- Closes the underside of a leg press's drive housing and lets air reach two servo motors.
- Datum: rear face of the upright bulkhead, on the centre line; x forward.
- Fixes to the bulkhead's lower edge (12.7 mm thick, M5 threads at x = 6.35, y = ±110 and ±320) and to two ribs level with it (M5 at x = 230, y = ±21.3).
- Sits inside a rolled front cover: inner radius 418.5 about x = -105, inner sides at y = ±364.7. That cover reaches 4 mm below the bulkhead.
- A rear cover, 1.5 mm thick, laps underneath as far as x = 12.5 and shares the bulkhead screws.
- Motors: 130 mm wide, centred at y = ±175, from x = 0 to 216, 22 mm above the bulkhead's lower edge.
- Fingers must not reach in. Touchable metal needs an M5 earth connection.
- Indoors; no load but its own weight. 40 a year.

The part only closes a hole, so it stays a flat sheet: 1.52 mm 5052, cut by laser and powder coated. Its front edge is an arc of 417.5 mm radius, 1 mm inside the rolled cover, and its sides keep 1.75 mm, which takes up the scatter of rolling. It lies inside that cover's lower rim, so its cut edge is hidden.

The rear edge runs 10 mm behind the bulkhead's face, and the rear cover laps under it. Four 5.5 mm holes serve the shared screws, and two more hold the front to the ribs.

Under each motor are eight slots of 6 × 110 mm, 20 mm apart. Together they open about 10,000 mm², while 6 mm keeps a finger out. A 5 mm hole takes a pressed-in earth stud; the metal round it is masked from the coating.

The part in FreeCAD (millimetres):

```python
"""Belly. Here the bulkhead's rear face stands at x = 110, not 0; z = 0 is the sheet's underside."""

import math

import FreeCAD as App
import Part
from FreeCAD import Vector

SKIN = 1.52
PLATE_10 = 9.53
PLATE_13 = 12.7
PLATE_32 = 31.75
CLEAR = {3: 3.4, 4: 4.5, 5: 5.5, 6: 6.6, 8: 9.0, 10: 11.0, 12: 13.5}
FRAME_OUT = 398
FRAME_IN = FRAME_OUT - PLATE_32
BULK_X = 110
KEEL_IN = 16.5
DRUM_APEX = 425
DRUM_R = 420
COVER_HALF = FRAME_IN - 0.75
DECK_REAR = 100
LAP_X = BULK_X + PLATE_13 / 2
LAP_SCREWS_Y = (-320, -110, 110, 320)
BELLY_SCREW_X = 340
BELLY_STUD = (175, -300)  # earth stud
STUD_D = 5
MOTOR_Y = 175
SIDES = (1, -1)  # left, right


def round_holes(points, d):
    return [Part.makeCylinder(d / 2, SKIN + 2, Vector(x, y, -1)) for x, y in points]


def window(points, length, width, radius):
    cutters = []
    for x, y in points:
        box = Part.makeBox(length, width, SKIN + 2, Vector(x - length / 2, y - width / 2, -1))
        corners = [e for e in box.Edges if e.BoundBox.ZLength > SKIN]
        cutters.append(box.makeFillet(radius, corners))
    return cutters


def drum_plan(inset, rear):
    centre_x = DRUM_APEX - DRUM_R
    r = DRUM_R - inset
    half = COVER_HALF - inset
    corner_x = centre_x + math.sqrt(r**2 - half**2)
    front = Part.Arc(Vector(corner_x, -half, 0), Vector(centre_x + r, 0, 0), Vector(corner_x, half, 0))
    sides = Part.makePolygon([
        Vector(corner_x, half, 0),
        Vector(rear, half, 0),
        Vector(rear, -half, 0),
        Vector(corner_x, -half, 0),
    ])
    return Part.Face(Part.Wire([front.toShape()] + sides.Edges))


belly = drum_plan(SKIN + 1, DECK_REAR).extrude(Vector(0, 0, SKIN))
cutters = round_holes([(LAP_X, y) for y in LAP_SCREWS_Y] + [(BELLY_SCREW_X, s * (KEEL_IN + PLATE_10 / 2)) for s in SIDES], CLEAR[5])
cutters += round_holes([BELLY_STUD], STUD_D)
cutters += window([(x, s * MOTOR_Y) for x in range(160, 301, 20) for s in SIDES], 6, 110, 2.9)  # air for the motors
belly = belly.cut(cutters)

result = belly
Part.show(result)
```
